Please design the holder that a bought jockey wheel plugs into on a farm cart. It stands out square from a flat steel face. One position lifts the cart's front end onto a tow ball; the others stow the wheel.

The jockey wheel has a 44.45 mm square stub with 6 mm corner radii. Measured from the stub's tip, which rests against the steel face, the stub is free for 116 mm, and the wheel's upright stands at 140 mm. The load on that upright is 1.8 kN, vertical. An M10 clamp knob with a 40 mm head bears on the stub from above, and muddy fingers must get round it. Each cart has three holders but one wheel and one knob; an empty holder has a plastic plug in its mouth.

We need 180 a year. Expect rain, soil and rough handling.

A stock tube already has the right hole in it. 50.8 mm square tube with a 2.8 mm wall is 45.2 mm inside, so the 44.45 mm stub slides in with 0.75 mm to spare and the knob takes that up. I saw it square from S355, clear its inner weld seam, drill it in a jig, weld it to the steel face and powder coat it.

The length is 100 mm: most of the free 116 mm is supported, and 16 mm is left before the upright. The 11 mm hole is in the top, 70 mm from the face; a nut welded over it carries the M10 knob. That leaves 50 mm between the knob's head and the face for fingers, and 30 mm from the hole to the mouth.

Rain falls into an empty holder through the open nut, and with the plug in its mouth a closed tube would hold about 0.2 litres of it. A 6 mm drain hole in the underside lets it out. It is 15 mm from the face, which keeps it clear of the weld.

At the root, 1.8 kN at 140 mm gives 252 N m. On a section modulus of 7.7 cm³ that is about 33 MPa, which leaves plenty for a wheel that drops into a rut. At the drain hole, 125 mm from the load, it is 29 MPa; the hole's edge sees about three times that, some 90 MPa, or a quarter of what S355 yields at.

The model, in CadQuery:

```python
"""Jockey socket."""

import cadquery as cq

# w along y, h along z; box corners are two walls in radius
SQUARE_W, SQUARE_H, SQUARE_WALL = 50.8, 50.8, 2.8
CLEAR = {3: 3.2, 4: 4.5, 5: 5.5, 6: 6.6, 8: 9, 10: 11, 12: 13, 14: 16, 16: 16.3}  # clearance holes
SOCKET_LENGTH = 100
SOCKET_KNOB = 70
SOCKET_DRAIN = 15  # underneath, from the steel face: rain comes in at the open knob nut
VENT = 6


def profile(w, h, wall):
    return (
        cq.Sketch()
        .rect(w, h)
        .vertices()
        .fillet(2 * wall)
        .reset()
        .face(cq.Sketch().rect(w - 2 * wall, h - 2 * wall).vertices().fillet(wall), mode="s")
    )


depth = SQUARE_WALL + 2

tube = cq.Workplane("YZ").placeSketch(profile(SQUARE_W, SQUARE_H, SQUARE_WALL)).extrude(SOCKET_LENGTH)
knob = (
    cq.Workplane("XY", origin=(SOCKET_KNOB, 0, SQUARE_H / 2))
    .circle(CLEAR[10] / 2)
    .extrude(-depth)
)
drain = (
    cq.Workplane("XY", origin=(SOCKET_DRAIN, 0, -SQUARE_H / 2))
    .circle(VENT / 2)
    .extrude(depth)
)

result = tube.cut(knob).cut(drain)
```
